- Rear end of an AC servo motor: carries the rear bearing, resolver and two cable receptacles. IP65.
- Datum: mounting face, distances back; angles anticlockwise from the right, seen from the shaft end.
- Housing, 75 square, corners cut by 9, grooves 1.2 deep in the left and right sides from 12 to 18.5 above and below the axis, ends at 83.5: bore 67, M4 threads on a 76 circle at 40, 140, 220, 320°; 3 mm dowel on the same circle at 238°, standing 3 out.
- Bearing 28 × 8 from 80, wave spring 1.4 high behind it; 93 N across.
- Resolver rim 37 × 5 from 91, turned to zero, then clamped by M3 screws on a 44 circle at 75, 195, 315°.
- Receptacles 25 square, 37.5 above the axis at 96.5 back, 15.5 either side; opening 18, M2.5 screws 20 apart, 5.2 deep.
- Leads: four 5 mm grommets for a 4 mm wall, radius 26.5, at −15, 15, 45, 135°. One M3 earth screw.
- Lid at 111: M3 on a 65.6 circle at 0° and every 90°; the 1.5 cord gasket in its face passes 3.6 inside each screw.
- Yearly: 6,000.

One piece has to offer a bearing seat, a resolver seat, many screw posts and lead openings. At 6,000 a year a pressure die casting in A380 forms nearly all of it, and seats, faces, threads and the O-ring groove are machined.

A 4 mm wall from 83 to 87 mm carries the bearing boss. The wave spring rests on a lip with a 22 mm bore. The resolver's seat ends at 95.85 mm, so its rim stands 0.15 mm proud and a clamp can grip it.

Behind the wall is an open room with walls 3.2 mm thick at the rear, 2.0 mm at the side grooves, drafted 2°. The outside drafts 1°, except the top, which stays flat for the receptacles. Ribs make the roof at least 8.3 mm thick under the M2.5 screws; their drilled holes go 7.3 mm deep, so they stay blind.

The M4 screws go in from this room, on pads spot-faced for sealing washers, because their holes lie outside the spigot's O-ring. Cores from the front hollow the lid screws' posts.

CAD program (CadQuery, mm):

```python
"""Rear shield."""

import math
import cadquery as cq

LEAD_IN = 0.5
MOUTH = 0.3  # chamfer at the mouth of a hole
BODY = 75
BODY_CORNER, BODY_EDGE_R = 9, 0.8
GROOVE_FROM, GROOVE_TO, GROOVE_DEPTH = 12, 18.5, 1.2
SEAM_Z = -83.5
REAR_Z = -111
REAR_SEAT_D = 67
SPIGOT_L, SPIGOT_PLAY = 5.5, 0.03
SPIGOT_WALL = 3.2
RING_GROOVE_AT, RING_GROOVE_W, RING_GROOVE_DEPTH = 1.8, 2.1, 1.15
PITCH = {2.5: 0.45, 3: 0.5, 4: 0.7}
CLEARANCE = {2.5: 2.9, 3: 3.4, 4: 4.5}
REAR_SCREW_PCD, REAR_SCREW_ANGLE, REAR_SCREW_Z = 76, 40, -90  # mirrored about both axes
SPOT_FACE_D, SPOT_FACE_DEPTH = 7.6, 0.5
DOWEL_OUT = 3
DOWEL_SLIP_D = 3.2
REAR_DOWEL_ANGLE = 238
DRILL_POINT = 140
REAR_BEARING, REAR_BEARING_Z = (12, 28, 8, 17.1), -80  # 6001
BEARING_PLAY = 0.01
WAVE_H = 1.4
COIL_END_R = 26.5
PHASE_ANGLES, SENSOR_ANGLE = (-15, 15, 45), 135
DRAFT_OUT, DRAFT_IN = 1, 2
WALL_Z, FLOOR_Z = -83, -87
ROOM_WALL, ROOM_R = 3.2, 3
BEARING_BOSS_D = 34
LIP_D = 22
RESOLVER_BOSS_D = 42
LEAD_WAY_D = 5
POST_D, PAD_D, ROOT_R = 6, 10, 1
RIB_H, RIB_SIDE = 8.3, 2.5  # under the connectors' screws, whose holes stay blind
SAVER_W, SAVER_SPAN, SAVER_Z = 6, (24.5, 30), -106  # cores out the post of each lid screw
EARTH_AT = (13, -26.5)
EARTH_Z = -101
SHIELD_THREAD = 7.5
LID_SCREW_PCD = 65.6
GASKET_LAND, GASKET_DETOUR, GASKET_BEND_IN, GASKET_BEND_OUT = 1, 3.6, 2.5, 3  # from the cord's middle
RESOLVER_Z = -91
RESOLVER_D = 37
RESOLVER_RIM = 5
CLAMP_PCD = 44
CLAMP_ANGLE = 75
CLAMP_NIP = 0.15
PLUG_Z, PLUG_SPAN = -96.5, 31
PLUG_WAY_D, PLUG_WAY_DEPTH = 18, 10.5
BASE_SCREWS = 20
BASE_THREAD = 6


def tan(angle):
    return math.tan(math.radians(angle))


def polar(radius, angle):
    return radius * math.cos(math.radians(angle)), radius * math.sin(math.radians(angle))


def bolt_circle(pcd, count, first=0):
    return [polar(pcd / 2, first + 360 * i / count) for i in range(count)]


SPRING_SEAT_Z = REAR_BEARING_Z - REAR_BEARING[2] - WAVE_H
CLAMP_Z = RESOLVER_Z - RESOLVER_RIM
RESOLVER_BOSS_Z = CLAMP_Z + CLAMP_NIP
REAR_INSET = (SEAM_Z - REAR_Z) * tan(DRAFT_OUT)
REAR_SCREWS = [polar(REAR_SCREW_PCD / 2, middle + side * REAR_SCREW_ANGLE) for middle in (0, 180) for side in (-1, 1)]
LID_SCREWS = bolt_circle(LID_SCREW_PCD, 4)
LID_POST_R = LID_SCREW_PCD / 2 - GASKET_DETOUR - GASKET_LAND
CLAMP_SCREWS = bolt_circle(CLAMP_PCD, 3, CLAMP_ANGLE)
REAR_DOWEL = polar(REAR_SCREW_PCD / 2, REAR_DOWEL_ANGLE)
PHASE_PADS = [polar(COIL_END_R, angle) for angle in PHASE_ANGLES]
LEAD_WAYS = [*PHASE_PADS, polar(COIL_END_R, SENSOR_ANGLE)]
BASE_HOLES = [(sx * BASE_SCREWS / 2, sy * BASE_SCREWS / 2) for sx, sy in ((1, 1), (-1, 1), (-1, -1), (1, -1))]


def outline(points, plane):
    """A closed outline through points (x, y); a third number rounds that corner."""
    face = cq.Face.makeFromWires(cq.Wire.makePolygon([plane.toWorldCoords(p[:2]) for p in points], close=True))
    for radius in sorted({p[2] for p in points if len(p) == 3}):
        corners = [plane.toWorldCoords(p[:2]) for p in points if p[2:] == (radius,)]
        face = face.fillet2D(radius, [v for v in face.Vertices() if any((v.Center() - c).Length < 1e-5 for c in corners)])
    return face.outerWire()


def half_section(*points):
    """The outline (radius, z) of a round feature."""
    return cq.Workplane("XZ").add(outline(points, cq.Plane.XZ())).toPending()


def level(z):
    return cq.Plane.XY(origin=(0, 0, z))


def drafted(*outlines):
    """A solid with straight flanks from one outline to the next."""
    return cq.Workplane(obj=cq.Solid.makeLoft(list(outlines), True))


def placed(part, places):
    """Copies of a part, one at each location."""
    return cq.Workplane("XY").newObject([part.val().moved(place) for place in places])


def upright(point, z=0):
    return cq.Location((*point, z))


def mirrored(points):
    """The points, then the same below the x axis on the way back."""
    return points + [(p[0], -p[1], *p[2:]) for p in reversed(points)]


def turned_by(points, angle):
    c, s = polar(1, angle)
    return [(p[0] * c - p[1] * s, p[0] * s + p[1] * c, *p[2:]) for p in points]


def drill_depth(size, thread):
    return thread + 2 * PITCH[size]


def blind_hole(d, depth, core_d, core_depth):
    """A chamfered hole down from z = 0, over a smaller drilled one that ends in the drill's point."""
    return half_section((0, 0), (d / 2 + MOUTH, 0), (d / 2, -MOUTH), (d / 2, -depth), (core_d / 2, -depth), (core_d / 2, -core_depth),
                        (0, -core_depth - core_d / 2 / tan(DRILL_POINT / 2))).revolve()


def tapped_hole(size, thread):
    return blind_hole(size, thread, size - PITCH[size], drill_depth(size, thread))


def dowel_socket():
    """The drilled hole that takes a dowel's free end."""
    r, depth = DOWEL_SLIP_D / 2, DOWEL_OUT + LEAD_IN
    return half_section((0, 0), (r + MOUTH, 0), (r, -MOUTH), (r, -depth), (0, -depth - r / tan(DRILL_POINT / 2))).revolve()


def through_hole(d, depth):
    """A chamfered hole down from z = 0."""
    return half_section((0, 0), (d / 2 + MOUTH, 0), (d / 2, -MOUTH), (d / 2, -depth), (0, -depth)).revolve()


def facing_back(point, z):
    """A place on a face that looks toward -z."""
    return cq.Location((*point, z), (1, 0, 0), 180)


def on_top(x, z):
    """A place on the body's top face."""
    return cq.Location((x, BODY / 2, z), (1, 0, 0), -90)


def spigot_wall(seat_d, face_z, way):
    """The outside of a spigot from its root to its tip, with the O-ring's groove and a lead-in."""
    r, groove_end = (seat_d - SPIGOT_PLAY) / 2, RING_GROOVE_AT + RING_GROOVE_W
    floor = seat_d / 2 - RING_GROOVE_DEPTH
    steps = [(r, 0), (r, RING_GROOVE_AT), (floor, RING_GROOVE_AT), (floor, groove_end), (r, groove_end), (r, SPIGOT_L - LEAD_IN), (r - LEAD_IN, SPIGOT_L)]
    return [(radius, face_z + way * along) for radius, along in steps]


def body_corners(inset=0, top=BODY / 2):
    """The body's section: a chamfered square with two grooves in its left and right sides."""
    half, diagonal = BODY / 2 - inset, BODY - BODY_CORNER - inset * math.sqrt(2)
    low, high, floor = GROOVE_FROM - inset * tan(22.5), GROOVE_TO + inset * tan(22.5), half - GROOVE_DEPTH
    groove = [(half, low), (floor, low + GROOVE_DEPTH), (floor, high - GROOVE_DEPTH), (half, high)]
    side = mirrored(groove + [(half, diagonal - half)])
    right = [(diagonal - half, -half), *sorted(side, key=lambda p: p[1]), (diagonal - top, top)]
    return [(x, y, BODY_EDGE_R) for x, y in right + [(-x, y) for x, y in reversed(right)]]


def wall_corners(inset=0):
    """One side of the shield's wall at the rear face, from the inside: a corner, the post of a lid screw, a corner."""
    half = BODY / 2 - REAR_INSET - ROOM_WALL - inset
    diagonal = BODY - BODY_CORNER - (REAR_INSET + ROOM_WALL + inset) * math.sqrt(2)
    past = GASKET_LAND + inset
    flank = GASKET_DETOUR + past
    return mirrored([(half, half - diagonal, ROOM_R - inset), (half, -flank, GASKET_BEND_OUT - past), (LID_POST_R - inset, -flank, GASKET_BEND_IN + past)])


def room_corners(inset=0):
    """The resolver's room at the shield's rear face; its top wall has a rib under each row of the connectors' screws."""
    side = wall_corners(inset)
    diagonal, top, rib = side[-1][0] + side[-1][1], side[-1][0], BODY / 2 - RIB_H - inset
    outer, inner = (PLUG_SPAN + BASE_SCREWS) / 2 - RIB_SIDE - inset, (PLUG_SPAN - BASE_SCREWS) / 2 + RIB_SIDE + inset
    roof = [(diagonal - rib, rib, ROOM_R - inset), (outer, rib, ROOT_R + inset), (outer, top, 2 * ROOT_R - inset), (inner, top, 2 * ROOT_R - inset), (inner, LID_POST_R - inset, ROOT_R + inset)]
    return side + roof + [(-x, y, r) for x, y, r in reversed(roof)] + turned_by(side, 180) + turned_by(side, 270)


def post(d, top_z):
    """A drafted boss that rises from the room's floor."""
    foot, sunk = d / 2 + (FLOOR_Z - top_z) * tan(DRAFT_IN), FLOOR_Z + 0.1
    return half_section((0, top_z), (d / 2, top_z), (foot, sunk, ROOT_R), (foot + 2, sunk), (foot + 2, FLOOR_Z + 1), (0, FLOOR_Z + 1)).revolve()


def shield_room():
    """What the die's core leaves free behind the bearing wall, with the four openings for the leads."""
    room = drafted(*[outline(room_corners((z - REAR_Z) * tan(DRAFT_IN)), level(z)) for z in (FLOOR_Z, REAR_Z)])
    room = room.faces(">Z").edges().fillet(ROOT_R)
    for d, top_z, places in ((RESOLVER_BOSS_D, RESOLVER_BOSS_Z, [(0, 0)]), (POST_D, RESOLVER_BOSS_Z, CLAMP_SCREWS),
                             (POST_D, EARTH_Z, [EARTH_AT]), (PAD_D, REAR_SCREW_Z - SPOT_FACE_DEPTH, REAR_SCREWS + [REAR_DOWEL])):
        room = room.cut(placed(post(d, top_z), [upright(at) for at in places]))
    r, end_z = LEAD_WAY_D / 2, FLOOR_Z - ROOT_R
    lead_way = half_section((0, WALL_Z), (r, WALL_Z), (r + (WALL_Z - end_z) * tan(2 * DRAFT_IN), end_z), (0, end_z)).revolve()
    return room.union(placed(lead_way, [upright(at) for at in LEAD_WAYS]))


def saver_corners(inset=0):
    """The section of the core on the x axis."""
    near, far, side, r = SAVER_SPAN[0] + inset, SAVER_SPAN[1] - inset, SAVER_W / 2 - inset, 2 * ROOT_R - inset
    return [(near, -side, r), (far, -side, r), (far, side, r), (near, side, r)]


def metal_savers():
    """Four cores from the front, through the bearing wall and along the posts of the lid screws."""
    top_z = WALL_Z + ROOT_R
    saver = drafted(*[outline(saver_corners((top_z - z) * tan(DRAFT_IN)), level(z)) for z in (top_z, SAVER_Z)])
    saver = saver.faces("<Z").edges().fillet(0.8 * ROOT_R)
    count = len(LID_SCREWS)
    return placed(saver, [cq.Location((0, 0, 0), (0, 0, 1), 360 * i / count) for i in range(count)])


def shield_bore():
    """From the front: bearing seat, the wave washer's shoulder, resolver seat."""
    seat, resolver, mouth = (REAR_BEARING[1] + BEARING_PLAY) / 2, RESOLVER_D / 2, REAR_BEARING_Z + LEAD_IN
    return [(seat + LEAD_IN, mouth), (seat, REAR_BEARING_Z), (seat, SPRING_SEAT_Z), (LIP_D / 2, SPRING_SEAT_Z), (LIP_D / 2, RESOLVER_Z), (resolver, RESOLVER_Z),
            (resolver, RESOLVER_BOSS_Z + MOUTH), (resolver + MOUTH, RESOLVER_BOSS_Z)]


def shield_trough():
    """The cast faces between bearing boss and spigot, from the boss's top outward."""
    boss_z, tip_z = REAR_BEARING_Z + LEAD_IN, SEAM_Z + SPIGOT_L
    boss, spigot, lean = BEARING_BOSS_D / 2, REAR_SEAT_D / 2 - SPIGOT_WALL, tan(2 * DRAFT_IN)
    return [(boss - (boss_z - WALL_Z) * lean, boss_z), (boss, WALL_Z, ROOT_R), (spigot, WALL_Z, 0.8 * ROOT_R), (spigot + (tip_z - WALL_Z) * lean, tip_z)]


mouth = REAR_BEARING_Z + LEAD_IN
plugs = [on_top(side * PLUG_SPAN / 2, PLUG_Z) for side in (-1, 1)]
rear_screws = cq.Workplane(level(REAR_SCREW_Z)).pushPoints(REAR_SCREWS)
tapped = [*[facing_back(at, REAR_Z) for at in LID_SCREWS], *[facing_back(at, RESOLVER_BOSS_Z) for at in CLAMP_SCREWS], facing_back(EARTH_AT, EARTH_Z)]

shield = (
    drafted(outline(body_corners(), level(SEAM_Z)), outline(body_corners(REAR_INSET), level(REAR_Z)))
    .union(half_section((0, SEAM_Z), (0, mouth), *shield_trough(), *reversed(spigot_wall(REAR_SEAT_D, SEAM_Z, 1))).revolve())
    .cut(shield_room())
    .cut(metal_savers())
    .cut(half_section((0, mouth), *shield_bore(), (0, RESOLVER_BOSS_Z)).revolve())
    .cut(rear_screws.circle(CLEARANCE[4] / 2).extrude(SEAM_Z - REAR_SCREW_Z))
)
spot_faces = cq.Workplane(level(REAR_SCREW_Z)).pushPoints(REAR_SCREWS).circle(SPOT_FACE_D / 2).extrude(-2 * SPOT_FACE_DEPTH)
shield = (
    shield.cut(spot_faces)  # for the bonded seals
    .cut(placed(tapped_hole(3, SHIELD_THREAD), tapped))
    .cut(placed(dowel_socket(), [upright(REAR_DOWEL, SEAM_Z)]))
    .cut(placed(through_hole(PLUG_WAY_D, PLUG_WAY_DEPTH), plugs))
    .cut(placed(tapped_hole(2.5, BASE_THREAD), [plug * upright(at) for plug in plugs for at in BASE_HOLES]))
)

result = shield
```
